- Keeps a pinion from working off the end of its shaft.
- The pinion's end face is the datum. Its bore is 20 mm, opened to 21 mm by a chamfer, with a 6 mm keyway that reaches 12.8 mm from the axis; the shaft ends 1 mm below the face, so only the pinion can carry the washer.
- An M6 screw with a lock washer, 9.9 mm outside, clamps it with about 9 kN.
- The pinion pushes along the shaft with up to 568 N, either way.
- A rack runs past the teeth, whose root circle is 37.4 mm; stay inside it.
- 3,000 a year.

The washer bridges a 21 mm hole and is pressed in the middle, so it works in bending. Cut across its diameter, each half carries 4.5 kN with a lever of 4.1 mm, which is 18.5 Nm. At 4 mm thick the section modulus is (28 - 6.6) x 4² / 6 = 57 mm³ and the stress about 320 MPa. Cold-drawn 11SMnPb30 yields at about 375 MPa. At 3 mm the stress would be about 575 MPa and the washer would dish.

The outside is 28 mm. That gives a seat 3.5 mm wide on the pinion, loaded to about 35 MPa on average, and stays well inside the root circle.

It is a plain disc, so it is turned and parted from free-cutting bar, and the seat is faced. The 6.6 mm hole clears the screw, and the outer edge has a 1 mm chamfer.

CAD program (CadQuery, mm):

```python
"""End washer."""

import cadquery as cq

END_WASHER = (6.6, 28, 4)

washer = (
    cq.Workplane("XY")
    .circle(END_WASHER[1] / 2)
    .extrude(END_WASHER[2])
    .faces(">Z")
    .edges()
    .chamfer(1)
    .faces(">Z")
    .workplane()
    .hole(END_WASHER[0])
)

result = washer
```
